- One of several nested heat shields round a furnace's hot zone; 12 a year.
- Depths run from the door's seal face, angles from the right, x from the axis. The shield spans 60 to 870 mm.
- Inside it: a round sheet, outer radius 340.65 mm. Outside: a round sheet, inner radius 351.34. Contact must be slight.
- Vacuum; about 1,000 °C expected. Allow 2% growth from depth 465.
- Passing radially, in eight rows from 0°: pins 3.2 mm at 85 and 845; nozzles 25.4 at 295, 465 and 635.
- Rods 6.35 at −22.5° and every 45° to 202.5°, at 210, 380, 550 and 720.
- Fixed in the cold wall, while the zone drifts back 1.4% from depth 160 and climbs 5.3: upright sleeves 32 at x ±72 (rods' depths), posts 19.05 at x ±115 (nozzles' depths), probes 8 at 20°, 295 and 635.

Between two round sheets, a twelve-sided one spaces itself. Its flats lie at 340.85 mm, 0.2 off the inner sheet, and its rounded corners reach 351.14, 0.2 off the outer one. It can touch either only along lines, and needs no spacers.

Stainless steel, 0.38 mm thick, bears this temperature and costs less than molybdenum. The sheet is laser-cut flat with all its openings, then bent with an inside radius of 60 mm.

Growth decides the openings. An end pin is 380 mm from the middle, so the sheet moves 7.6 mm past it and the 3.6 mm hole becomes a slot 18.8 long. The sleeves also see the zone's drift, and their rearmost slots are 54 long. The probes' slots are widened downward by 5 mm for the climb.

The sheet is left open at a seam of 0.3°, about 1.8 mm, in one flat. The pins hold it together, so nothing is welded.

The model, in FreeCAD:

```python
"""Third shield. The origin is on the axis, in the door's seal face; x points right, y up and z out toward the door, so depths run along -z."""

import math
import FreeCAD as App
import Part
from FreeCAD import Vector

GA14 = 1.9
PROBE_ANGLE, PROBE_DEPTHS = 20, (295, 635)
ZONE_FRONT, PLENUM_FRONT, ZONE_BACK = 60, 160, 870  # depths: the shield's front, where the zone is held and its drift starts, the shield's back
SHIELD_T = (0.76, 0.38, 0.38, 0.38, 0.38)  # two of molybdenum, three of stainless steel
DRUM_R = 364.7
PLENUM_R = 412.65
FACETS, FACET_BEND, LINING_PLAY = 12, 60, 0.2  # the lining's shields are faceted and round by turns, so that they touch along lines only
FACET_COS = math.cos(math.pi / FACETS)
SHIELD_R = [DRUM_R - GA14]  # inside each shield, across the flats of a faceted one, from the hot face to the drum
for k in reversed(range(len(SHIELD_T))):
    room = SHIELD_R[0] - LINING_PLAY - SHIELD_T[k]
    SHIELD_R = [round(room if k % 2 else (room - FACET_BEND) * FACET_COS + FACET_BEND, 2)] + SHIELD_R
HOT_R = SHIELD_R[0]
ZONE_RAIL_ANGLES = (235, 305)
BAND_DEPTHS, GAP_DEPTHS = (210, 380, 550, 720), (295, 465, 635)
SUPPORT_ANGLES = [-22.5 + 45 * k for k in range(6)]
ROW_ANGLES = [45 * k for k in range(8)]
PIN_DEPTHS = (85, 845)
GROWTH, DRUM_GROWTH, SKIN_GROWTH = (0.008, 0.008, 0.02, 0.02, 0.02), 0.014, 0.0105  # at full heat, in mm a mm: each shield, the drum at 780 C, the skin at 600 C; their holes are slots to suit
ZONE_RISE = PLENUM_R * SKIN_GROWTH / math.cos(math.radians(270 - ZONE_RAIL_ANGLES[0]))  # the hot zone's axis climbs so far as the skin grows on its rails
PROBE_SWAY = round(ZONE_RISE * math.cos(math.radians(PROBE_ANGLE)), 1)  # the share of it that runs across the thermocouples
PIN_HOLE, SLEEVE_HOLE, POST_HOLE, PROBE_HOLE = 3.6, 36, 25, 11
SEAM_ANGLE, SEAM_STAGGER, SEAM_GAP = 275, 45, 0.3  # degrees; the shields are open at a seam, and slide outward on their pins as they grow
NOZZLE_D = 25.4
SUPPORT_HOLE = 7
HEARTH_X = 115
TERMINAL_X = 72
Z = Vector(0, 0, 1)
SIDES = (-1, 1)


def sin(angle):
    return math.sin(math.radians(angle))


def cos(angle):
    return math.cos(math.radians(angle))


def circle(d, count, start):
    """Points on a bolt circle, from the angle start."""
    return [(d / 2 * cos(start + k * 360 / count), d / 2 * sin(start + k * 360 / count)) for k in range(count)]


def radial(angle, radius, depth):
    """A place on a vessel, depth behind its face: z points outward, x along the axis."""
    way = Vector(cos(angle), sin(angle), 0)
    return App.Placement(Vector(radius * cos(angle), radius * sin(angle), -depth), App.Rotation(Z, way.cross(Z), way, "ZXY"))


def folded(points, t, radius, z0, z1):
    """Sheet whose middle runs through the points, bent at each with that inside radius."""
    p = [Vector(x, y, z0) for x, y in points]
    ways = [(b - a).normalize() for a, b in zip(p, p[1:])]
    sides, ends = [], []
    for side in (t / 2, -t / 2):
        edges = []
        first = last = p[0] + Z.cross(ways[0]) * side
        for corner, a, b in zip(p[1:], ways, ways[1:]):
            hand, inward = math.copysign(1, a.cross(b).z), (b - a).normalize()
            centre = corner + inward * ((radius + t / 2) / math.cos(a.getAngle(b) / 2))
            r = radius + t / 2 - hand * side
            start, end = centre - Z.cross(a) * (hand * r), centre - Z.cross(b) * (hand * r)
            edges += [Part.makeLine(last, start), Part.Arc(start, centre - inward * r, end).toShape()]
            last = end
        ends.append((first, p[-1] + Z.cross(ways[-1]) * side))
        edges.append(Part.makeLine(last, ends[-1][1]))
        sides.append(edges)
    start_cap, end_cap = [Part.makeLine(a, b) for a, b in zip(*ends)]
    section = Part.Face(Part.Wire(sides[0] + [end_cap] + sides[1][::-1] + [start_cap]))
    return section.extrude(Vector(0, 0, z1 - z0))


def slot_face(length, width, r):
    """A slot with ends of radius r, or a rectangle with such corners if it is wider than 2 r."""
    x, y = length / 2 - r, width / 2 - r
    if width > 2 * r:
        arcs = [(x, -y, -90, 0), (x, y, 0, 90), (-x, y, 90, 180), (-x, -y, 180, 270)]
    else:
        arcs = [(x, 0, -90, 90), (-x, 0, 90, 270)]
    bends = [[Vector(cx + r * cos(a), cy + r * sin(a), 0) for a in (a0, (a0 + a1) / 2, a1)] for cx, cy, a0, a1 in arcs]
    edges = []
    for bend, following in zip(bends, bends[1:] + bends[:1]):
        edges += [Part.Arc(*bend).toShape(), Part.makeLine(bend[2], following[0])]
    return Part.Face(Part.Wire(edges))


def growth_slots(d, places, growth, drift=0, sway=0):
    """Holes drawn out along the axis, for a sheet's growth from its middle and for its drift past what stands in the cold wall; sway widens them downward."""
    slots = []
    for place in places:
        depth = -place.Base.z
        play, shift = round(growth * abs(depth - GAP_DEPTHS[1]), 1), round(drift * (depth - PLENUM_FRONT), 1)
        if play + shift:
            face = slot_face(d + 2 * play + shift, d + sway, d / 2)
        else:
            face = Part.Face(Part.Wire(Part.makeCircle(d / 2)))
        slot = face.extrude(Vector(0, 0, HOT_R - DRUM_R - 12))
        slot.Placement = place * App.Placement(Vector(shift / 2, sway / 2, 4), App.Rotation())
        slots.append(slot)
    return slots


def upright_angle(x, radius):
    """Where something that stands upright at x passes a sheet of that radius."""
    return 270 + math.degrees(math.asin(x / radius))


def on_facet(angle, flats):
    """The radius of a faceted shield at that angle."""
    return flats / cos(angle % (360 / FACETS) - 180 / FACETS)


def zone_openings(flats, growth):
    """The openings where terminals, hearth posts and thermocouples pass a faceted shield."""
    def passed(x):
        return math.hypot(x, (flats - abs(x) * sin(180 / FACETS)) / FACET_COS)

    slots = []
    for d, uprights in ((SLEEVE_HOLE, TERMINALS), (POST_HOLE, HEARTH_POSTS)):
        slots += growth_slots(d, [radial(upright_angle(x, passed(x)), passed(x), y) for x, y in uprights], growth, DRUM_GROWTH)
    slots += growth_slots(PROBE_HOLE, [radial(PROBE_ANGLE, on_facet(PROBE_ANGLE, flats), y) for y in PROBE_DEPTHS], growth, DRUM_GROWTH, PROBE_SWAY)
    return slots


def faceted_sheet(flats, t, seam, gap):
    """It has a corner at the top, and is open at a seam in one of its flats."""
    pitch, middle = 360 / FACETS, flats + t / 2
    ends = [(on_facet(a, middle) * cos(a), on_facet(a, middle) * sin(a)) for a in (seam, seam - gap)]
    return folded([ends[0], *circle(2 * middle / FACET_COS, FACETS, math.ceil(seam / pitch) * pitch), ends[1]], t, FACET_BEND, -ZONE_BACK, -ZONE_FRONT)


TERMINALS = [(s * TERMINAL_X, y) for y in BAND_DEPTHS for s in SIDES]
HEARTH_POSTS = [(s * HEARTH_X, y) for s in SIDES for y in GAP_DEPTHS]
SHIELD_PINS = [radial(a, DRUM_R, y) for a in ROW_ANGLES for y in PIN_DEPTHS]
SUPPORTS = [radial(a, DRUM_R, y) for a in SUPPORT_ANGLES for y in BAND_DEPTHS]
NOZZLES = [radial(a, DRUM_R, y) for a in ROW_ANGLES for y in GAP_DEPTHS]
k = 2

shield = faceted_sheet(SHIELD_R[k], SHIELD_T[k], SEAM_ANGLE + k * SEAM_STAGGER, SEAM_GAP)
shield = shield.cut(zone_openings(SHIELD_R[k], GROWTH[k]))
for d, places in ((PIN_HOLE, SHIELD_PINS), (SUPPORT_HOLE, SUPPORTS), (NOZZLE_D + 0.6, NOZZLES)):
    shield = shield.cut(growth_slots(d, places, GROWTH[k]))

result = shield
Part.show(result)
```
